- Finger of a humanoid's left hand, for handshakes and light objects. It bends 80° toward the palm at the knuckle only.
- Datum: the knuckle axis, and the finger's mid-plane across it.
- Servo: its case lies from -8 to 2.5 mm along the axis, rounded to 8 mm radius below it. It is self-locking, so a load on the finger adds to the motor's torque.
- Servo horn: 4.5 x 12 mm with corners of 1 mm radius, from 3 to 5.5 mm along the axis, with an M2 thread in its middle, reached from outside.
- Next finger: 19.5 mm away.
- Torque: 1 N m at peak; a 2 kg load shared by four fingers adds 5 N each.
- People touch it.
- Four a hand of this side, so 200 a year.

With one driven joint, the finger can be a single piece whose curve is built in. It reaches 90 mm from the knuckle, and the tip bends up to 27 mm toward the palm, so it hooks round an object. At 1 N m the tip pushes 1 / 0.09 = 11 N, gentle enough for a handshake. Sintered PA12 makes the curved form without a tool.

At 16 mm wide it leaves 3.5 mm to its neighbour. Round the knuckle the servo takes most of that width, so a cheek 5 mm thick passes beside the case, and the full section begins 9 mm below the axis.

The horn sits in a pocket 2.5 mm deep that carries the torque. With the load's 5 N at the tip, that is 1 + 5 x 0.09 = 1.45 N m. The pocket's flat sides bear up to 5 mm from the axis, so their ends see 3 x 1450 / (2 x 2.5 x 5²) = 35 MPa, under the 45 MPa or so that sintered PA12 stands. One M2 screw only holds the finger on, through the 2.5 mm of nylon outside the pocket. A cap head 2 mm high, seated on 2 mm of that nylon, would stand 1.5 mm proud where a hand grips, and leave only 2 mm to the next finger. So the screw is a countersunk M2 x 6 in a 90° countersink 4.8 mm wide. The cone of its head measures 4.4 mm, so the head lies 0.2 mm under the skin, and 6 - 2.3 = 3.7 mm of the screw enters the horn. Under the countersink 1.3 mm of nylon is left. A crease 4 mm deep and two side dimples mark a middle joint that doesn't move.

CAD program (build123d, mm):

```python
"""Left finger."""

import math
from bisect import bisect
from functools import cache
from itertools import accumulate
from build123d import *

CLEAR = {2: 2.4, 2.5: 2.9, 3: 3.4, 4: 4.5, 5: 5.5, 6: 6.6}
DOWN = Plane((0, 0, 0), x_dir=(0, 0, -1), z_dir=(1, 0, 0))  # rows: down, front to back, inner to outer
FINGER_WIDTH = 16
FINGER_ROWS = [(-9, -8, 8, -8, 8, 3), (14, -8, 8, -8, 8, 3), (40, -8, 8, -8, 7, 3), (52, -8, 8, -10, 7, 3), (70, -7.5, 7.5, -18, -2, 2.6), (90, -7, 7, -27, -13, 2.4)]
DIGIT_ENDS = dict(start=(9, "y"), end=(8, "dome"))
FINGER_JOINT = 48
SERVO = (16, 10.5, 42)
SERVO_HORN = (4.5, 12, 2.5)
SCREW_SINK = 4.8  # across the countersink, at the finger's skin
HORN_PLAY = 0.3
SPANS = 20


def section(x, y0, y1, z0, z1, n, mid, side):
    """The outline across X at x: y0 to y1 wide at height mid, z0 to z1 high. n: 2 an ellipse, 3 full, 6 nearly square."""
    y, half, edges = (y0 + y1) / 2, (y1 - y0) / 2, []
    for high in (z1 - mid, z0 - mid):
        turns = [k * math.pi / 400 for k in range(401)]
        rise = [abs(math.sin(t)) ** (2 / n) if 0 < k < 400 else 0 for k, t in enumerate(turns)]
        fine = [Vector(x, y + half * math.copysign(abs(math.cos(t)) ** (2 / n), math.cos(t)), mid + high * r) for t, r in zip(turns, rise)]
        run = [0, *accumulate((b - a).length for a, b in zip(fine, fine[1:]))]
        spots = [(bisect(run, s := run[-1] * k / SPANS) - 1, s) for k in range(1, SPANS)]
        points = [fine[0], *(fine[i] + (fine[i + 1] - fine[i]) * ((s - run[i]) / (run[i + 1] - run[i])) for i, s in spots), fine[-1]]
        ways = [Vector(0, 0, math.copysign(run[-1] / SPANS, way * high)) for way in (1, -1)]
        edges.append(Edge.make_spline(points, ways, parameters=list(range(SPANS + 1)), scale=False))
    return Wire([edges[side < 0], Edge.make_line((x, y0, mid), (x, y1, mid))] if side else edges)


def rounded(row, depth, how):
    """Rows that close an end over depth: a "dome", a barrel about "y" or "z", or "flat" with an edge of that radius."""
    x, y0, y1, z0, z1, n, mid = row
    y, out = (y0 + y1) / 2, []
    for f in (0.12, 0.2, 0.3, 0.4, 0.5, 0.6, 0.7, 0.8, 0.87, 0.93, 0.97, 0.99, 1):
        fy, fz = {"dome": (f, f), "y": (1, f), "z": (f, 1 - (1 - f) ** 4 * 0.8), "flat": (1, 1)}[how]
        edge = abs(depth) * (1 - f) * (how == "flat")
        out.append((x + depth * (1 - math.sqrt(1 - f * f)), y + (y0 - y) * fy + edge, y + (y1 - y) * fy - edge,
                    mid + (z0 - mid) * fz + edge, mid + (z1 - mid) * fz - edge, n, mid))
    return out


def even(rows, step):
    """Rows at even steps, on curves that pass through the given ones and never overshoot them."""
    steps = [math.hypot(b[0] - a[0], max(abs(v - u) for u, v in zip(a[1:5], b[1:5]))) for a, b in zip(rows, rows[1:])]
    rates = [[(v - u) / h for u, v in zip(a, b)] for a, b, h in zip(rows, rows[1:], steps)]
    slopes = [rates[0], *([2 * p * q / (p + q) if p * q > 0 else 0 for p, q in zip(a, b)] for a, b in zip(rates, rates[1:])), rates[-1]]
    out, count = [], max(round(sum(steps) / step), 20)
    for i in range(count):
        s, k = i * sum(steps) / (count - 1), 0
        while k < len(steps) - 1 and s > steps[k]:
            s, k = s - steps[k], k + 1
        t, h = s / steps[k], steps[k]
        out.append([(1 + 2 * t) * (1 - t) ** 2 * a + t * (1 - t) ** 2 * h * p + t * t * (3 - 2 * t) * b + t * t * (t - 1) * h * q
                    for a, b, p, q in zip(rows[k], rows[k + 1], slopes[k], slopes[k + 1])])
    return out


def body(rows, at, wall=0.0, start=None, end=None, side=0, step=13):
    """A smooth solid along the X of plane at, through rows (x, y0, y1, z0, z1, n, mid). With wall: the room inside it, which runs
    past an open end; a negative wall grows it. side: 1 or -1 gives only what lies above or below mid."""
    rows = [(*r[:6], r[6] if len(r) > 6 else (r[3] + r[4]) / 2) for r in rows]
    if wall:
        near = [(rows[max(k - 1, 0)], rows[min(k + 1, len(rows) - 1)]) for k in range(len(rows))]
        rows = [(r[0], *(r[i] + wall * math.hypot(1, (b[i] - a[i]) / (b[0] - a[0])) * (1 if i % 2 else -1) for i in range(1, 5)), *r[5:])
                for r, (a, b) in zip(rows, near)]
    for way, how in ((1, start), (-1, end)):
        first, *rest = rows[::way]
        first = (first[0] + way * (wall if how else -bool(wall)), *first[1:])
        rows = ((rounded(first, way * max(how[0] - wall, 1), how[1]) if how else [first]) + rest)[::way]
    return Solid.make_loft([at * section(*r[:6], r[6] - side * bool(wall), side) for r in even(rows, step)])


CUT = Mode.SUBTRACT
STANDING = (Align.CENTER, Align.CENTER, Align.MIN)


def corners(x, y, centre=(0, 0)):
    return [(centre[0] + i * x / 2, centre[1] + j * y / 2) for i, j in ((-1, -1), (1, -1), (1, 1), (-1, 1))]


def facing(y, way):
    """A plane across y that is drawn on in x and z; its normal points forward (-1) or back (1, where x is mirrored)."""
    return Plane((0, y, 0), x_dir=(-way, 0, 0), z_dir=(0, way, 0))


def drawn(points, radius=0, bosses=(), discs=()):
    """A sketch: a polygon with discs (centre, r) added and bosses (centre, r) taken out, its corners rounded."""
    area = sum(a[0] * b[1] - a[1] * b[0] for a, b in zip(points, points[1:] + points[:1]))
    with BuildSketch() as sketch:
        Polygon(*(points if area > 0 else points[::-1]), align=None)
        for circles, mode in ((discs, Mode.ADD), (bosses, CUT)):
            for centre, r in circles:
                with Locations(centre):
                    Circle(r, mode=mode)
        if radius:
            edges = sketch.edges()
            ways = lambda v: [e.tangent_at(t) for e in edges for t in (0, 1) if (e.position_at(t) - Vector(v)).length < 1e-4]
            fillet([v for v in sketch.vertices() if ways(v)[0].cross(ways(v)[1]).length > 0.01], radius)
    return sketch.sketch


def prism(sketch, plane, z0, z1, mode=Mode.ADD):
    return extrude(plane.offset(z0) * sketch, amount=abs(z1 - z0), dir=plane.z_dir * math.copysign(1, z1 - z0), mode=mode)


def rounds(plane, points, d, z0, z1, mode=CUT):
    """Holes, or with Mode.ADD bosses, from z0 to z1 over the plane."""
    with Locations(*[plane.location * Pos(x, y, min(z0, z1)) for x, y in points]):
        return Cylinder(d / 2, abs(z1 - z0), align=STANDING, mode=mode)


ORIGIN = [(0, 0)]
SERVO_Y = (-FINGER_WIDTH / 2, SERVO[1] - FINGER_WIDTH / 2)
FRONT_VIEW = facing(0, -1)
HORN_Y = (SERVO_Y[1] + 0.5, SERVO_Y[1] + 0.5 + SERVO_HORN[2])


def horn(play):
    return drawn(corners(SERVO_HORN[0] + play, SERVO_HORN[1] + play), 1)


def digit(rows, joint):
    with BuildPart() as piece:
        add(body(rows, DOWN, **DIGIT_ENDS))
        prism(drawn(corners(40, 30, (0, 6)), 3), FRONT_VIEW, -HORN_Y[0], 20, CUT)
        prism(horn(HORN_PLAY), FRONT_VIEW, 0, -HORN_Y[1], CUT)
        rounds(FRONT_VIEW, ORIGIN, CLEAR[2], 0, -20)
        with Locations(facing(FINGER_WIDTH / 2 + 1, -1).location):  # a 90° countersink, from 1 mm outside the skin into the screw's hole
            Cone(SCREW_SINK / 2 + 1, 1, SCREW_SINK / 2, align=STANDING, mode=CUT)
        prism(drawn([(-30, 6 - joint), (-5, -joint), (-30, -6 - joint)]), FRONT_VIEW, -20, 20, CUT)  # the crease of the middle joint
        for way in (-1, 1):
            rounds(facing(way * (rows[3][2] - 1.2), way), [(0, 4 - joint)], 6, 0, 5)
    return piece.part


@cache
def make_left_finger():
    return digit(FINGER_ROWS, FINGER_JOINT)


result = make_left_finger()
```
